This plate locks a box to the lower edge of a busway rail. It works as a lever, lifted by a screw; 1,500 a year, dry indoor use.

Datum: the screw's axis at the plate's top face, y towards the box's wall, z up.
- Rail: its lower edge covers y 12 to 33, 5 mm above the plate at rest. The wall is at y 38.
- Fixed shelf: top at z -11, 3 mm thick, with a tongue 51.2 mm wide that ends at y -40. The plate pivots under this tongue, must not turn about the screw, and tilts 8 degrees up and 2 degrees down.
- Screw: a 4.5 mm spigot passes through, with an 8 mm peened head above.
- A bowed spring, 88 mm along x and 60 mm along y, pushes up on the underside with its ends.

The rail's edge at y 33 presses back with up to 360 N. The tightened plate must also stop the rail from sliding off away from the wall.

A lever with a pivot, a pressing edge and a catch can all come from one sheet: 3 mm S235, laser cut, bent and powder coated.

The plate is 88 mm wide, like the spring, and ends 2 mm before the wall. At the other end it bends 135 degrees down and back into a stirrup. The stirrup's slot is 52 mm wide and takes the shelf's tongue with 0.4 mm a side, which stops the plate from turning. A 7 mm bar closes the slot and bears under the shelf.

Two barbs, 5 mm wide, are cut from the sides and bent up 15 degrees. They rise nearly 5 mm and end just behind the rail's fold.

The hole is 6.4 mm: the spigot can tilt in it, but the peened head cannot pass. Across the hole and the barbs' cut-outs 65.6 mm of width remains, so the stress there is at most 360 x 33 / (65.6 x 3² / 6) = 121 MPa.

The part in build123d (millimetres):

```python
"""Clamp plate."""

from math import cos, radians, sin
from build123d import *

RELIEF = 3
STOP_H = 5
RAIL_FOLD = 21
PLATE = 3  # the sheet, and its inside bend radius
CLAMP_Z = 32
CLAMP_W = 88
CLAMP_OUT = 77
CLAMP_CORNER = 9
CLAMP_Y, CLAMP_WALL_GAP, NICK_D, NICK_PITCH = -38, 2, 4, 27
BARB_W, BARB_L, BARB_ANGLE = 5, 19, 15
STIRRUP_ANGLE, STIRRUP_SLOT, STIRRUP_BAR = 135, 52, 7  # the bar lies under the shelf
SHELF_Z = 21
SPIGOT_HOLE = 6.4
STIRRUP_L = (CLAMP_Z - SHELF_Z - PLATE * (1 - cos(radians(STIRRUP_ANGLE)))) / sin(radians(STIRRUP_ANGLE))


def step(point, length, angle):
    return point[0] + length * cos(radians(angle)), point[1] + length * sin(radians(angle))


def span(x0, x1, y0, y1, r=0):
    """Rectangle between two pairs of sides."""
    with BuildSketch() as sketch:
        with Locations(((x0 + x1) / 2, (y0 + y1) / 2)):
            Rectangle(abs(x1 - x0), abs(y1 - y0))
        if r:
            fillet(sketch.vertices(), r)
    return sketch.sketch


def bent(path, t, r):
    """Section of bent sheet about its middle line, with inside radius r."""
    with BuildSketch() as sketch:
        with BuildLine():
            FilletPolyline(*path, radius=r + t / 2)
        trace(line_width=t)
    return sketch.sketch


edge, nose, mid = CLAMP_W / 2, -CLAMP_OUT - CLAMP_Y, -PLATE / 2
fold = -STOP_H - RAIL_FOLD - CLAMP_Y
root = (fold - BARB_L, mid)
with BuildPart() as part:
    # The stirrup is bent back under the shelf, whose tongue lies in its slot
    for half, length, mode in ((edge - CLAMP_CORNER, STIRRUP_L + STIRRUP_BAR, Mode.ADD), (STIRRUP_SLOT / 2, STIRRUP_L, Mode.SUBTRACT)):
        with BuildSketch(Plane.YZ):
            with BuildLine():
                knee = JernArc((nose, mid), (-1, 0), 1.5 * PLATE, STIRRUP_ANGLE)
                PolarLine(knee @ 1, length, direction=knee % 1)
            trace(line_width=PLATE)
        extrude(amount=half, both=True, mode=mode)
    with BuildSketch() as plan:
        add(span(-edge, edge, nose, -CLAMP_WALL_GAP - CLAMP_Y))
        chamfer(plan.vertices().group_by(Axis.Y)[0], CLAMP_CORNER)
        add([span(side * (edge - BARB_W - RELIEF), side * edge, root[0] - RELIEF, fold + RELIEF) for side in (-1, 1)], mode=Mode.SUBTRACT)
        with Locations((0, -CLAMP_WALL_GAP - CLAMP_Y)), GridLocations(NICK_PITCH, 0, 2, 1):
            Circle(NICK_D / 2, mode=Mode.SUBTRACT)
    extrude(amount=-PLATE)
    with BuildSketch(Plane.YZ.offset(-edge), Plane.YZ.offset(edge - BARB_W)):  # barbs that rise behind the rail's lower fold
        add(bent([(root[0] - RELIEF, mid), root, step(root, BARB_L, BARB_ANGLE)], PLATE, PLATE))
    extrude(amount=BARB_W)
    Hole(SPIGOT_HOLE / 2)

result = part.part
```
